- The part closes the underside of a rectangular sleeve by which a pedal drive is fixed to the end of a boom.
- Datum: the sleeve's mouth, the boom tube's underside and its middle plane.
- Boom tube: 50 mm wide; it reaches 61 mm into the sleeve and rests on this part.
- Side plates: 4 mm steel. Their inner faces are 25 mm left and 27 mm right of the middle plane, and this part ties them together.
- Two M6 threads inside the tube, 51 mm from the mouth and 12 mm to each side, hold the sleeve up against the tube.
- Load: drive and legs, 430 N square to the boom at 193 mm from the mouth, try to tip the sleeve nose down. The two screws then pull with about 1.6 kN together.
- Indoors, painted with the rest of the drive's frame.
- One per machine, 200 a year.

Flat plate is enough here: the part spans a narrow gap and carries two screws. I cut it by laser from 4 mm S235, the same plate as the sides, so the welds join equal thicknesses.

It is 52 mm wide and fills the space between the side plates, where it is welded along both edges. It is 79 mm long, so it runs 18 mm past the tube's end and ties the plates beyond it.

Each screw pulls with 0.8 kN at about 14 mm from an edge, which makes 11 N m. Even if the edges were free to turn and only 40 mm of the length helped, less the screw's hole, that would be about 126 MPa, little more than half of the steel's yield. The welds make it less.

Two 6.6 mm holes let the M6 screws draw the floor solid against the tube.

The model, in build123d:

```python
"""Sleeve floor, the way up it is fitted: x runs from the sleeve's mouth, y to the right from the middle plane, z up from the floor's underside.
The boom tube's underside lies at z = 4. The lengths 569, 620 and 648 below are measured along the boom from the axis of the machine's column."""

from collections import namedtuple
from build123d import *

Tube = namedtuple("Tube", "w h wall r")
Bore = namedtuple("Bore", "at way d depth kind thread", defaults=("drill", 0))  # kind: drill, ream, tap or flat (blind); thread: its length in a blind hole
Z = Vector(0, 0, 1)
UP = (Align.CENTER, Align.CENTER, Align.MIN)
LEFT, RIGHT = SIDES = (-1, 1)  # the patient's sides, as signs of y
PEDAL_THREAD = 14.29  # 9/16 inch x 20, left-handed on the left
PITCH = {3: 0.5, 4: 0.7, 5: 0.8, 6: 1, 8: 1.25, 10: 1.5, 12: 1.75, PEDAL_THREAD: 1.27}
CLEAR = {3: 3.4, 4: 4.5, 5: 5.5, 6: 6.6, 8: 9, 10: 11}
PLATE = 4
INNER = Tube(50, 70, 3, 5)
SLEEVE_FROM, SLEEVE_TO = 569, 648
FLOOR_SCREWS = [(620, s * 12) for s in SIDES]
FIT_ROOM = 2  # the screws draw plug, tube and sleeve solid on the left and below; right and above, this is left for the raw tube and the welds' pull
SLEEVE_Y = {LEFT: INNER.w / 2, RIGHT: INNER.w / 2 + FIT_ROOM}


def on(point, way, across=None):
    """A place whose z points along way."""
    return Plane(Vector(point), x_dir=across, z_dir=way).location


def drill(bores):
    """Cuts holes in the open part; a blind thread ends in the drill's point."""
    for b in bores:
        core = b.d - PITCH[b.d] if b.thread else b.d
        with Locations(on(Vector(b.at) - b.way * 0.5, b.way)):
            Cylinder(core / 2, b.depth + (0.5 if b.thread or b.kind == "flat" else 1), align=UP, mode=Mode.SUBTRACT)
            if b.thread:
                Cylinder(b.d / 2, b.thread + 0.5, align=UP, mode=Mode.SUBTRACT)
                with Locations((0, 0, b.depth + 0.5)):
                    Cone(core / 2, 0, 0.3 * core, align=UP, mode=Mode.SUBTRACT)


def block(x, y, z, mode=Mode.ADD):
    """A box between two values on each axis."""
    with Locations((sum(x) / 2, sum(y) / 2, sum(z) / 2)):
        Box(abs(x[1] - x[0]), abs(y[1] - y[0]), abs(z[1] - z[0]), mode=mode)


screws = FLOOR_SCREWS

with BuildPart() as wall:
    block((0, SLEEVE_TO - SLEEVE_FROM), (-SLEEVE_Y[LEFT], SLEEVE_Y[RIGHT]), (0, PLATE))
    drill([Bore((u - SLEEVE_FROM, y, 0), Z, CLEAR[6], PLATE) for u, y in screws])

result = wall.part
```
